Please design the mount for the base-axis motor of a robot arm, 1,200 a year. It hangs inside the pedestal from three posts with M5 threads.

Take the base axis as datum, with X toward the motor. The posts are at (46.3, 46.3), (46.3, −46.3) and (−46.3, −46.3). The motor weighs 1.7 kg and hangs below, shaft up, at (51.6, 0). It has a 50 mm pilot and four M5 screws on a 70 mm circle, at 45° to X. It must shift 1.5 mm either way along X to tension its belt, whose working pull reaches 140 N.

A liner 32 mm across ends on the base axis, with a cable bundle inside. The mount must come off sideways without unplugging the bundle. It also carries an M4 post for tying the cables, at (−19.1, −19.1). The casing is 84 mm away along +X.

Motor, posts and belt pull all act on one flat piece, so I laser-cut it from 5 mm mild steel. The motor's screws come up from below and need threads in the plate. Five millimetres gives M5 one diameter of thread, which steel bears well and aluminium less so.

The posts get slots 5.5 mm wide with 3 mm of travel along X, so motor and plate slide together. The pilot hole is 50.3 mm.

Round the base axis the edge is hollowed to a radius of 19 mm, 3 mm clear of the liner, and the hollow is open at one side. The plate can then be drawn off past the cables. About 7.5 mm of steel remains between this hollow and the pilot hole. The outer edge is at X = 81 mm, inside the casing. One tapped M4 hole takes the tie post.

The part in CadQuery (millimetres):

```python
"""Base motor plate."""

import math
import cadquery as cq

CLEAR = {3: 3.4, 4: 4.5, 5: 5.5, 6: 6.6, 8: 9}


def polar(circle, count, start=0, about=(0, 0)):
    turns = [math.radians(start + 360 * k / count) for k in range(count)]
    return [(about[0] + circle / 2 * math.cos(t), about[1] + circle / 2 * math.sin(t)) for t in turns]


class Servo:
    def __init__(self, name, pilot, circle, screw, screws):
        self.name = name
        self.pilot = pilot
        self.circle = circle
        self.screw = screw
        self.screws = screws


SERVO_400 = Servo("AC servo motor 400 W 200 V, 60 frame, 1.27 N m, 7000 rpm, 24 V brake, absolute encoder", 50, 70, 5, 4)


class Tooth:
    def __init__(self, name, pitch):
        self.name = name
        self.pitch = pitch


HTD5 = Tooth("HTD 5M", 5)


class Belt:
    """An endless belt from the driven pulley at the origin to the motor's pulley along X."""

    def __init__(self, tooth, driven, driver, teeth):
        self.tooth = tooth
        self.driven = driven
        self.driver = driver
        self.teeth = teeth

    @property
    def radii(self):
        return [n * self.tooth.pitch / math.tau for n in (self.driven, self.driver)]

    @property
    def centres(self):
        (a, b), c = self.radii, self.teeth * self.tooth.pitch / 3
        for _ in range(20):
            slant = math.asin((a - b) / c)
            c = (self.teeth * self.tooth.pitch - math.pi * (a + b) - 2 * slant * (a - b)) / (2 * math.cos(slant))
        return c


J1_BELT = Belt(HTD5, 36, 24, 51)
SLOT_TRAVEL = 3  # of a motor plate, to tighten its belt
POST_CIRCLE = 131
J1_MOTOR_TURN = 135
BIG_PLATE = 5
BASE_POST = 27
BASE_POST_TAP = polar(2 * BASE_POST, 1, -J1_MOTOR_TURN)
J1_PLATE_SCREWS = polar(POST_CIRCLE, 4, -J1_MOTOR_TURN)[:3]
J1_PLATE_OUTLINE = [(46, -46, 9), (75, -23.5, 6), (75, 23.5, 6), (46, 46, 9), (26, 26, 7), (0, 0, -19), (-20, -20, 6), (-46, -46, 9)]  # open at one side, so that it comes off the harness


def chain(circles):
    """Arcs (start, middle, end) round a chain of circles, anticlockwise; straight tangents lie between them."""
    normals = [math.atan2(b[1] - a[1], b[0] - a[0]) - math.acos((a[2] - b[2]) / math.dist(a[:2], b[:2])) for a, b in zip(circles, circles[1:] + circles[:1])]
    arcs = []
    for (x, y, r), come, go in zip(circles, normals[-1:] + normals, normals):
        sweep = (go - come) % math.tau if r > 0 else -((come - go) % math.tau)
        arcs.append([(x + r * math.cos(come + sweep * f), y + r * math.sin(come + sweep * f)) for f in (0, 0.5, 1)])
    return arcs


def outline(circles):
    arcs = chain(circles)
    edge = cq.Workplane("XY").moveTo(*arcs[0][0])
    for arc, after in zip(arcs, arcs[1:]):
        edge = edge.threePointArc(arc[1], arc[2]).lineTo(*after[0])
    return edge.threePointArc(arcs[-1][1], arcs[-1][2]).close()


def plate(edge, thick, *, holes=(), slots=()):
    """A flat piece from its outline, with (diameter, points) holes and slots along X."""
    piece = outline(edge).extrude(thick)
    for d, points in holes:
        piece = piece.cut(cq.Workplane("XY").pushPoints(points).circle(d / 2).extrude(thick))
    for d, points in slots:
        piece = piece.cut(cq.Workplane("XY").pushPoints(points).slot2D(SLOT_TRAVEL + d, d).extrude(thick))
    return piece


def motor_taps(servo, about=(0, 0)):
    return polar(servo.circle, servo.screws, 45, about)


def motor_holes(servo, about=(0, 0)):
    return [(servo.pilot + 0.3, [about]), (servo.screw, motor_taps(servo, about))]


result = plate(J1_PLATE_OUTLINE, BIG_PLATE, holes=[(4, BASE_POST_TAP), *motor_holes(SERVO_400, (J1_BELT.centres, 0))], slots=[(CLEAR[5], J1_PLATE_SCREWS)])
```
